A switch is charged by pumping a handle, whose pawl turns a ratchet. This stud is the pivot of that pawl; the same stud also carries a holding pawl and a latch.

- Carried piece: hardened steel, 5 mm thick, with an 8 mm bore. It must rock freely, with its near face 2 mm off the supporting plate, and come off for service.
- Support: a steel plate with an 8 mm hole, 4 mm deep, opening to 9.6 mm through a 45° countersink on the far side. Nothing may stand proud there.
- Worst load: 250 N on the handle at 0.18 m, acting on the ratchet at 0.037 m.
- The stud must neither turn nor work loose in 10,000 closings of about seven strokes each.
- Greased.
- 6000 a year.

The two ends ask for opposite things. The journal runs in a hardened bore for some 70,000 strokes and must be hard; the other end has to be spread into a countersink and must stay soft. I turn the stud from C10C rivet steel and case-harden only the journal.

- The seat is 8.04 mm in diameter, pressed into the 8 mm hole and then staked flush, so it can't turn or creep out. The model shows it staked; it is turned straight, 4.2 mm long with a 0.4 mm chamfer, and the 0.2 mm that stands out fills the countersink.
- A collar 14 mm across and 1.9 thick stops the pressing and holds the pawl off the plate.
- The journal is 7.95 mm in diameter and 5.2 long, which leaves a 5 mm pawl 0.2 mm of end play.
- A 6 mm groove takes an E-clip, so the pawl comes off without disturbing the stud.

The load is 250 × 0.18 / 0.037 = 1220 N. It acts about 4.5 mm from the plate and would bend a plain seat to 1220 × 4.5 / 51 mm³ = 108 MPa. But journal and seat are ground, and in a sharp corner at the collar the wheel couldn't run out. So each has an undercut next to the collar, 0.2 mm deep and 1 mm wide, with round roots, as a sharp one could crack when the journal is hardened. The hole grips the seat only beyond its undercut, 5.5 mm from the load. That raises the seat's stress to 1220 × 5.5 / 44 mm³ = 152 MPa, which the soft steel still bears.

The model, in OpenSCAD:

```openscad
// Pawl stud. Pressed in up to its collar at z = 0, and staked flush into a countersink. Its journal is case-hardened; the seat stays soft.

$fn = 96;

PIN_D = 8;
PLAY = 0.2;
RUN = 0.05;
TIGHT = 0.04;
CLIP_END = [[6, 0.75], [PIN_D - RUN, 1.75]];  // groove and head: diameter, length
FRAME_T = 4;
LEVER_T = 5;
// the countersinks into which the studs are staked, and the studs' collars
RIVET_D = 9.6;
STUD_COLLAR_D = 14;
STUD_COLLAR_L = 1.9;
// depth and width of the undercuts next to the collar
UNDERCUT = 0.2;
UNDERCUT_L = 1;
edge = 0.4;

seat_r = (PIN_D + TIGHT) / 2;
journal_r = (PIN_D - RUN) / 2;
groove_r = CLIP_END[0][0] / 2;
head_r = CLIP_END[1][0] / 2;

groove_z = STUD_COLLAR_L + LEVER_T + PLAY;
head_z = groove_z + CLIP_END[0][1];
top_z = head_z + CLIP_END[1][1];

// a groove with round roots, from z upward, in which the grinding wheel runs out
function undercut(r, z) = [
    for (root = [[270, UNDERCUT], [180, UNDERCUT_L - UNDERCUT]], a = [0:15:90])
        [r + UNDERCUT * cos(root[0] - a), z + root[1] + UNDERCUT * sin(root[0] - a)]
];

module stud() {
    rotate_extrude()
        polygon([
            [0, -FRAME_T],
            // staked end, at 45 degrees
            [RIVET_D / 2, -FRAME_T],
            [seat_r, -FRAME_T + RIVET_D / 2 - seat_r],
            // seat and collar
            each undercut(seat_r, -UNDERCUT_L),
            [STUD_COLLAR_D / 2, 0],
            [STUD_COLLAR_D / 2, STUD_COLLAR_L],
            // journal
            each undercut(journal_r, STUD_COLLAR_L),
            [journal_r, groove_z],
            // clip end
            [groove_r, groove_z],
            [groove_r, head_z],
            [head_r, head_z],
            [head_r, top_z - edge],
            [head_r - edge, top_z],
            [0, top_z]
        ]);
}

stud();
```
